- Closes the motor end of a welding robot's shoulder against dust, spatter and knocks. 300 a year.
- Datum: the shoulder axis where it meets the housing's rim. Seen from outside, 0° points to the rear and 90° up.
- The rim's outline is a circle of 104 mm radius, blended into a lobe of 49 mm radius centred 111 mm out at −64°.
- The rim has four M5 threads, 12 deep, 95 mm from the axis at 0°, 70°, 180° and 250°. A flat gasket, 0.8 mm when squeezed, lies between.
- The motor stands out of the rim: a 130 mm square body with cut corners for 19 mm, then an 86 mm round encoder up to 49 mm.
- The motor's power plug points into the lobe, up to 87 mm from the axis, and stands 14 mm above the rim. The encoder's plug faces the same way, 61 mm from the axis, with its middle 33 mm and its top 46 mm above the rim. Its 6 mm lead needs room to bend.
- The cover comes off for service with a hex key.

The cover has to follow a lobed rim and clear a motor that stands 49 mm proud. At 300 a year a sand casting in A356 gives that shape from a cheap pattern; only the rim and screw seats are milled.

The skirt repeats the housing's outline and rises 40 mm with a slight lean, which also serves as draft. From there the walls slope in to a flat top at 77 mm. Inside, 24 mm stays free above the encoder, and the lobe gives its lead room to turn. The wall is about 4.5 mm thick.

The screws sit inside the outline, so a scallop 22 mm across leads down to each one and lets a key in straight. The inner wall bulges round every scallop to keep its thickness. Each head bears on a milled seat 8 mm above the cover's underside, so short screws do, and they clamp close to the gasket.

The model, in CadQuery:

```python
"""Shoulder dome. Its origin is on the shoulder axis at the cover's underside, a squeezed gasket (0.8 mm) out from the datum; z points outward."""

from math import acos, atan2, cos, degrees, radians, sin, tan
import cadquery as cq

DRAFT = 1.25  # degrees, on sand-cast faces
SLOPE = tan(radians(DRAFT))
CLEAR, COUNTERBORE = 5.5, 9.5  # diameters for M5


def polar(r, angle, centre=(0, 0)):
    return (centre[0] + r * cos(radians(angle)), centre[1] + r * sin(radians(angle)))


SPOT = 2  # depth of a spot face
BARREL_R = 107
BARREL_NEAR = -126
LOBE_ANGLE = -64
LOBE_REACH = 111
LOBE_R = 52
LOBE_BLEND = 40
DOME_SKIRT, DOME_H, DOME_FACET, DOME_WALL, DOME_NOTCH, DOME_SEAT = 40, 77, 37, 4.5, 22, 8
DOME_AT = [polar(95, a) for a in (0, 70, 180, 250)]


def lobed(z, inset):
    """The shoulder's outline: the barrel, with a lobe at the lower rear for the motor's plugs."""
    big, small, blend = BARREL_R - inset, LOBE_R - inset, LOBE_BLEND + inset
    lobe = polar(LOBE_REACH, LOBE_ANGLE)
    rear = LOBE_ANGLE + degrees(acos((big - small) / LOBE_REACH))
    front = LOBE_ANGLE - degrees(acos(((big + blend) ** 2 + LOBE_REACH**2 - (small + blend) ** 2) / (2 * (big + blend) * LOBE_REACH)))
    hollow = polar(big + blend, front)
    onto = degrees(atan2(hollow[1] - lobe[1], hollow[0] - lobe[0]))
    return (
        cq.Workplane("XY", origin=(0, 0, z))
        .moveTo(*polar(big, rear))
        .threePointArc(polar(big, 120), polar(big, front))
        .threePointArc(polar(blend, (front + onto) / 2 + 180, hollow), polar(small, onto, lobe))
        .threePointArc(polar(small, LOBE_ANGLE, lobe), polar(small, rear, lobe))
        .close()
        .val()
    )


def notches(at, d, seat, top, wall=0):
    """Scallops that lead down to the screws of a cover, or with a wall the bosses round them."""
    r = d / 2 + wall
    notch = (
        cq.Workplane("XZ")
        .polyline([(0, seat), (r, seat), (r + (top - seat) * 1.5 * SLOPE, top), (0, top)])
        .close()
        .revolve(360, (0, 0, 0), (0, 1, 0))
        .val()
    )
    return cq.Workplane("XY").pushPoints(at).eachpoint(lambda loc: notch.moved(loc))


DOME_INSET = -BARREL_NEAR * SLOPE

skin = cq.Workplane(
    obj=cq.Solid.makeLoft(
        [lobed(0, DOME_INSET), lobed(DOME_SKIRT, DOME_INSET + 1.5), lobed(DOME_H, DOME_FACET)], True
    )
)
skin = (
    skin.edges()
    .filter(lambda e: abs(e.Center().z - DOME_SKIRT) < 0.1 or abs(e.Center().z - DOME_H) < 0.1)
    .fillet(5)
    .cut(notches(DOME_AT, DOME_NOTCH, DOME_SEAT + SPOT, DOME_H))
)

room = cq.Workplane(
    obj=cq.Solid.makeLoft(
        [
            lobed(0, DOME_INSET + DOME_WALL),
            lobed(DOME_SKIRT - 2, DOME_INSET + 1.5 + DOME_WALL),
            lobed(DOME_H - DOME_WALL, DOME_FACET + 2),
        ],
        True,
    )
).cut(notches(DOME_AT, DOME_NOTCH, -1, DOME_H, DOME_WALL))

dome = (
    skin.cut(room)
    .copyWorkplane(cq.Workplane("XY", origin=(0, 0, DOME_SEAT + SPOT)))
    .pushPoints(DOME_AT)
    .cboreHole(CLEAR, COUNTERBORE, SPOT)
)

result = dome
```
